This part closes the lower end of a wall-hung electrical case, outdoors in rain, and must come off with a hand tool. The end is 277 mm wide and 245 deep inside. Measured from its centre, 1/4-20 screws enter through both side walls at 84 mm to front and rear, 11 mm up from the end. At the rear, welded laps 1.5 mm thick line the side walls up to 106 mm behind the centre. Electricians bring conduit up from below through holes of 44.0 and 28.2 mm, two of each, which stay closed until needed. Water that gets into the case must drain here. Yearly need: 2,000.

A shallow pan does the job: a floor with four 22 mm flanges, folded from 1.5 mm galvanised sheet. It measures 276.1 × 243.8, which leaves 0.45 mm a side and 0.6 mm front and rear for paint and the scatter of the folds. The side flanges start 105 mm behind the centre, 1 mm clear of the laps.

The screws need threads inside, so the side flanges have 8 mm holes for the pilots of weld nuts. The folds have only 1.5 mm inside radius, so they end clear of the nuts.

I punch the blank on a turret press. It can shear each knockout and leave the slug gripped in its hole, 0.8 mm proud, so no slit lets water in. The two sizes stand 70 mm apart, with 34 mm of metal between their edges for locknuts. Two 4 mm drains lie near the rear.

CAD program (OpenSCAD, mm):

```openscad
// Bottom panel. The origin is the centre of its outer face; on the wall +x is up and +z is the front.
// The z given for drains and knockouts counts from the wall.

$fn = 96;

WIDTH = 280;
DEPTH = 248;
STAND_OFF = 57;  // air space between wall and back
SHEET = 1.5;
BEND_R = 3;  // inside radius of the case's folds
FOLD = BEND_R + SHEET;
// each side of the screwed pans, for the folds' scatter and the paint
PAN_PLAY = 0.45;
PAN_DEPTH_PLAY = 0.6;
MID_Z = STAND_OFF + DEPTH / 2;
INNER_W = WIDTH - 2 * SHEET;
INNER_D = DEPTH - 2 * SHEET;
BACK_FLANGE = 18;  // how far the welded laps reach forward from the back's outer face
PAN_W = INNER_W - 2 * PAN_PLAY;
PAN_D = INNER_D - 2 * PAN_DEPTH_PLAY;
PAN_FLANGE = 22;
PAN_R = 1.5;  // a tight fold keeps clear of the weld nuts
PAN_FLANGE_Z = BACK_FLANGE + 1 - DEPTH / 2;  // the side flanges begin 1 mm in front of the laps
// NEMA 3R drains are 3.2 to 6.4
DRAIN_D = 4;
DRAIN_Y = 100;
DRAIN_Z = STAND_OFF + 12;
KNOCKOUT_H = 0.8;  // proud of the wall
// 1-1/4 and 3/4, each with its z; apart and not ringed
BOTTOM_KNOCKOUTS = [[44, STAND_OFF + 70], [28.2, STAND_OFF + 140]];
BOTTOM_KNOCKOUT_Y = 60;
PAN_SCREW_X = 11;
PAN_SCREW_PITCH = 168;
WELD_NUT_HOLE = 8;
SIDES = [-1, 1];
eps = 0.01;

// Section of a folded sheet: a web on x = 0, as wide as given, with a flange along x at each end.
module folded(width) {
    outer_r = PAN_R + SHEET;

    module core()
        translate([outer_r, -width / 2 + outer_r])
            square([PAN_FLANGE, width - 2 * outer_r]);

    intersection() {
        difference() {
            offset(r = outer_r) core();
            offset(r = PAN_R) core();
        }
        translate([-eps, -width / 2 - eps])
            square([PAN_FLANGE + eps, width + 2 * eps]);
    }
}

// Discs along x, from the given x, one on each side of the middle.
module discs(diameter, x, y, z, height)
    for (side = SIDES)
        translate([x, side * y, z - MID_Z])
            rotate([0, 90, 0])
                cylinder(d = diameter, h = height);

// A plate across the case, its outer face on x = 0, with four flanges that point along x.
module pan() {
    low = PAN_FLANGE_Z;
    high = PAN_D / 2 - FOLD;

    difference() {
        union() {
            rotate([90, 0, 0])
                linear_extrude(PAN_W - 2 * FOLD, center = true)
                    folded(PAN_D);
            translate([0, 0, low])
                linear_extrude(high - low)
                    folded(PAN_W);
        }
        for (side = SIDES)
            translate([PAN_SCREW_X, 0, side * PAN_SCREW_PITCH / 2])
                rotate([90, 0, 0])
                    cylinder(d = WELD_NUT_HOLE, h = PAN_W + 2 * eps, center = true);
    }
}

difference() {
    union() {
        pan();
        // slugs pushed outward
        for (k = BOTTOM_KNOCKOUTS)
            discs(k[0], -KNOCKOUT_H, BOTTOM_KNOCKOUT_Y, k[1], SHEET);
    }
    // recesses behind the slugs
    for (k = BOTTOM_KNOCKOUTS)
        discs(k[0], SHEET - KNOCKOUT_H, BOTTOM_KNOCKOUT_Y, k[1], KNOCKOUT_H + eps);
    // drains
    discs(DRAIN_D, -eps, DRAIN_Y, DRAIN_Z, SHEET + 2 * eps);
}
```
